Two belt-driven joints of a robot arm use small motors with the same flange. Each motor needs a mount that lets the belt be tightened and then stays put.

- Motor: 40 mm square, pilot 30 mm across and 2 mm high, four M3 threads on a 46 mm circle at 45 degrees.
- Casting: two M4 threads, 26 mm to either side of the motor's axis, square to the belt.
- The motor must move 2 mm each way along the belt.
- In one joint the casting touches the mount's motor side, and the motor hangs in a window 43 mm wide. In the other it touches the shaft side. Both faces must therefore stay flat.
- In the second joint the mount's body slides in a way 46 mm wide.
- The belt pulls with up to 84 N when the motor peaks, plus its tension.
- 600 a year.

A flat plate with two slotted ears does the job in both joints. It is cut by laser from 4.76 mm 6061 sheet. Only the pilot bore and the countersinks need a machine afterwards.

The body is 42 mm square, which leaves 2 mm each side in the 46 mm way. The ears reach 31 mm from the axis, so they bridge the 43 mm window and rest on the casting. Each has a slot 4.5 mm wide with 4 mm between its end centres, which gives the 2 mm of travel each way.

The pilot bore is 30 mm, right through, with a small lead-in. The M3 screws are countersunk from the shaft side, so either face can lie on a casting.

Two M4 screws clamp it. At a modest 2 kN each and a friction of 0.15 they hold 600 N, well above the belt's pull and tension.

The part in build123d (millimetres):

```python
"""Small motor plate."""

import math
from collections import namedtuple
from dataclasses import dataclass
from build123d import *

LEAD_IN = 0.5
PITCH = {2: 0.4, 2.5: 0.45, 3: 0.5, 4: 0.7, 5: 0.8, 6: 1, 8: 1.25, 16: 1.5}
CLEAR = {2: 2.4, 2.5: 2.9, 3: 3.4, 4: 4.5, 5: 5.5, 6: 6.6, 10: 11}
Holes = namedtuple("Holes", "way level spots d depth kind", defaults=["drill"])
Flat = namedtuple("Flat", "way level box height corner", defaults=[1])
Slots = namedtuple("Slots", "way level spots length width depth turn", defaults=[0])
CENTRE = [(0, 0)]


def polar(r, angle, centre=(0, 0)):
    return centre[0] + r * math.cos(math.radians(angle)), centre[1] + r * math.sin(math.radians(angle))


def bolt_circle(pcd, count, start=0, centre=(0, 0), skip=()):
    return [polar(pcd / 2, start + 360 * k / count, centre) for k in range(count) if k not in skip]


def grid(us, vs):
    return [(u, v) for u in us for v in vs]


Bearing = namedtuple("Bearing", "name bore od width land grams")  # land: diameter over the inner ring
B686 = Bearing("686", 6, 13, 5, 8.2, 3)
B688 = Bearing("688", 8, 16, 5, 10.6, 4)
ENCODER_BORE = 4
SHIELD_SPIGOT = 2.5
SHIELD_LIP = 1.2
PORT_D = 6
Key = namedtuple("Key", "width length shaft hub")  # DIN 6885 A, with the depths of its keyways
Preload = namedtuple("Preload", "bearing od bore t newtons")  # a wave washer behind the rear bearing, fitted four thicknesses high


@dataclass(frozen=True)
class Motor:
    """A servo motor with its flange on z = 0 and its shaft toward +z."""
    size: str
    frame: str
    watts: int
    torque: float
    top_rpm: int
    side: int
    corner: int
    pcd: int
    screw: int
    pilot: int
    pilot_h: int
    stator: int
    stack: int
    winding: int
    air_gap_d: int
    rotor_bore: int
    front: Bearing
    rear: Bearing
    shaft: int
    out: int
    key: Key
    preload: Preload
    brake_d: int
    brake_l: int
    brake_pcd: int
    brake_screw: tuple
    brake_sink: int
    brake_bore: int
    brake_torque: float
    shield_screw: int
    grams: tuple  # stator, rotor, brake

    @property
    def stack_top(self):
        return -self.front.width - 1 - self.winding

    @property
    def room_end(self):
        return self.stack_top - self.stack - self.winding - 1.5

    @property
    def housing_end(self):
        return self.room_end - SHIELD_SPIGOT

    @property
    def rear_seat(self):
        return self.room_end - self.rear.width - 4 * self.preload.t

    @property
    def back(self):
        return self.rear_seat - SHIELD_LIP

    @property
    def brake_flat(self):
        return min(self.brake_bore / 8, (self.brake_bore - ENCODER_BORE) / 2 - 0.1)

    @property
    def port_z(self):
        return self.room_end + PORT_D / 2 + 0.5

    @property
    def key_z(self):
        return self.out - 1 - self.key.length / 2


SMALL = Motor("Small", "Small", 100, 0.32, 6500, side=40, corner=53, pcd=46, screw=3, pilot=30, pilot_h=2, stator=37, stack=20, winding=3, air_gap_d=22, rotor_bore=12,
              front=B688, rear=B686, shaft=8, out=22, key=Key(2, 8, 1.2, 1), preload=Preload(624, 12.6, 10, 0.2, 15),
              brake_d=36, brake_l=14, brake_pcd=30, brake_screw=(2.5, 16), brake_sink=3, brake_bore=5, brake_torque=0.35, shield_screw=10, grams=(125, 36, 90))
Plate = namedtuple("Plate", "motor t slots screw")  # a motor plate is drawn along x with a force gauge to tighten its belt, then screwed down
SMALL_PLATE = Plate(SMALL, 4.76, grid((0,), (-26, 26)), 4)
SLIDE = 2
AXES = {"X": Plane.YZ, "Y": Plane.ZX, "Z": Plane.XY}


def mouth(way, level, spot):
    """The plane at a spot of a machined face, with z out of the metal."""
    plane, sign = (way, 1) if isinstance(way, Plane) else (AXES[way[1]], int(way[0] + "1"))
    return Plane(plane.from_local_coords((*spot, level)), plane.x_dir, plane.z_dir * sign)


def revolved(outline):
    """A solid about z from points (r, z); a third number is the radius of the arc that leads to that point."""
    with BuildPart() as solid:
        with BuildSketch(Plane.XZ):
            with BuildLine():
                for a, b in zip(outline, outline[1:] + outline[:1]):
                    RadiusArc(a[:2], b[:2], -b[2]) if len(b) > 2 else Line(a[:2], b)
            make_face()
        revolve(axis=Axis.Z)
    return solid.part


def hole_outline(h):
    r, point = h.d / 2, math.tan(math.radians(20))
    if h.kind == "tap":
        core, deep = r - PITCH[h.d] / 2, h.depth + 2.5 * PITCH[h.d]
        return [(0, -deep - core * point), (core, -deep), (core, -h.depth), (r, -h.depth), (r, 0), (0, 0)]
    if h.kind == "sunk":  # ISO 10642
        return [(0, -h.depth), (CLEAR[h.d] / 2, -h.depth), (CLEAR[h.d] / 2, CLEAR[h.d] / 2 - 2.24 * r), (2.24 * r, 0), (0, 0)]
    if h.kind in ("seat", "ream"):
        floor = [(0, -h.depth - 1 - (r - 0.1) * point), (r - 0.1, -h.depth - 1), (r - 0.1, -h.depth)] if h.kind == "ream" else [(0, -h.depth)]
        return [*floor, (r, -h.depth), (r, -LEAD_IN), (r + LEAD_IN, 0), (0, 0)]
    return [(0, -h.depth), (r, -h.depth), (r, 0), (0, 0)]


def machine(features):
    """Cuts flats, slots and holes from the piece that is being built."""
    for f in features:
        if isinstance(f, Flat):
            u0, v0, u1, v1 = f.box
            with BuildSketch(mouth(f.way, f.level, ((u0 + u1) / 2, (v0 + v1) / 2))) as area:
                RectangleRounded(u1 - u0, v1 - v0, f.corner)
            extrude(area.sketch, f.height, mode=Mode.SUBTRACT)
        elif isinstance(f, Slots):
            with BuildSketch(*(mouth(f.way, f.level, spot) for spot in f.spots)) as area:
                SlotOverall(f.length, f.width, rotation=f.turn)
            extrude(area.sketch, -f.depth, mode=Mode.SUBTRACT)
        else:
            cutter = revolved(hole_outline(f))
            add([mouth(f.way, f.level, spot).location * cutter for spot in f.spots], mode=Mode.SUBTRACT)


def plate_outline(p):
    """A square with two slotted ears."""
    with BuildSketch() as outline:
        RectangleRounded(p.motor.side + 2, p.motor.side + 2, p.motor.side / 8)
        RectangleRounded(2 * (p.slots[-1][0] + SLIDE + p.screw + 1), 2 * (p.slots[-1][1] + p.screw + 1), 3)
        with Locations(*p.slots):
            SlotCenterToCenter(2 * SLIDE, CLEAR[p.screw], mode=Mode.SUBTRACT)
    return outline.sketch


def plate_cuts(p):
    return [Holes("-Z", 0, CENTRE, p.motor.pilot, p.t + 0.5, "seat"), Holes("+Z", p.t, bolt_circle(p.motor.pcd, 4, 45), p.motor.screw, p.t + 0.5, "sunk")]


outline = plate_outline(SMALL_PLATE)
t = SMALL_PLATE.t
cuts = plate_cuts(SMALL_PLATE)

with BuildPart() as piece:
    extrude(outline, t, dir=(0, 0, 1))
    machine(cuts)

result = piece.part
```
